Five of these contacts join a cable's wires to the pins of an ion gauge. Datum: the contact's rear shoulder z = 0, gauge toward +z; mm.
- Pin: 1.57 diameter, its tip at z = 13.3 when home.
- Current 4 A, wire 1 mm², soldered at the rear.
- All five together may add no more than 30 N to the push-on force.
- The contact lies in a bore of 4.8, which steps down to 3.7 at z = 9.2. A sleeve with a 3 mm bore bears on its shoulder from behind. It must float 0.3 sideways and be held both ways.
- A protective hood, bore 2.47, is pressed on from the front up to z = 9. Its end wall starts at z = 21.2.
- Up to 120 °C, with many matings.
- 15,000 a year.

A contact that keeps its grip at 120 °C needs a spring alloy, so the socket is turned from beryllium copper and gold plated.

The body is 4.2 mm across and 9 mm long, which gives 0.3 mm of float all round and two shoulders to hold it. Ahead of it a 2.5 mm seat takes the hood with 0.03 mm of interference.

The 2.4 mm nose has a 1.7 mm bore and a slit 0.6 mm wide and 9.5 mm long, which makes two tines. Each is closed in by 0.2 mm at its tip, so the opening is 1.3 mm and the pin moves each tine by 0.135 mm. With I = 0.051 mm⁴ the force is 3 × 130,000 × 0.051 × 0.135 / 9.5³ = 3.1 N, and the root sees about 280 MPa. Ten tines at friction 0.3 drag with about 9 N. Spreading them over their 30° mouths takes up to 33 N if all five pins arrive together, so the 30 N limit has to be tested.

The tail is a solder cup, 1.7 mm wide and 5 mm deep, with a 0.8 mm vent.

The model, in build123d:

```python
"""Socket. Two tines, each closed in at its tip, spread over a 0.062 inch (1.57) feedthrough pin; the tail is a vented solder cup."""

from math import radians, tan
from build123d import *

NOSE_D = 2.4
NOSE_L = 12
BODY_D = 4.2
BODY_L = 9
TAIL_L = 6
BORE_D, BORE_L, CUP_L, VENT_D, MOUTH, SLIT_W, SLIT_L, TINE_SET = 1.7, 10.5, 5, 0.8, 0.2, 0.6, 9.5, 0.2
VENT_Z = CUP_L - TAIL_L - VENT_D
MOUTH_L = MOUTH / tan(radians(30))
SEAT_D, SEAT_L = 2.5, 2  # the hood is pressed on behind the tines
ON_BASE = (Align.CENTER, Align.CENTER, Align.MIN)


def turned(*profile):
    """A solid of revolution about z from (radius, z) corners."""
    with BuildPart() as solid:
        with BuildSketch(Plane.XZ):
            Polygon(*profile, align=None)
        revolve(axis=Axis.Z)
    return solid.part


closed = TINE_SET

tip, r, bore, point = BODY_L + NOSE_L, NOSE_D / 2, BORE_D / 2, 0.3 * BORE_D
root, tine = tip - SLIT_L, Vector(0, -closed, SLIT_L)
with BuildPart() as socket:
    with BuildSketch(Plane.XY.offset(root)):
        Circle(r)
        Circle(bore, mode=Mode.SUBTRACT)
        split(bisect_by=Plane.ZX.offset(SLIT_W / 2))
    extrude(amount=tine.length, dir=tine.normalized())
    with Locations((0, -closed, tip)):
        Cone(bore - MOUTH, bore + 3 * MOUTH, 4 * MOUTH_L, mode=Mode.SUBTRACT)
    mirror(about=Plane.XZ)
    add(turned((0, CUP_L - TAIL_L + point), (bore, CUP_L - TAIL_L), (bore, -TAIL_L), (r, -TAIL_L), (r, 0), (BODY_D / 2, 0),
               (BODY_D / 2, BODY_L), (SEAT_D / 2, BODY_L), (SEAT_D / 2, BODY_L + SEAT_L), (r, root), (bore, root), (bore, tip - BORE_L),
               (0, tip - BORE_L - point)))
    with Locations(Plane((0, 0, VENT_Z), z_dir=(0, 1, 0))):
        Cylinder(VENT_D / 2, NOSE_D, align=ON_BASE, mode=Mode.SUBTRACT)

result = socket.part
```
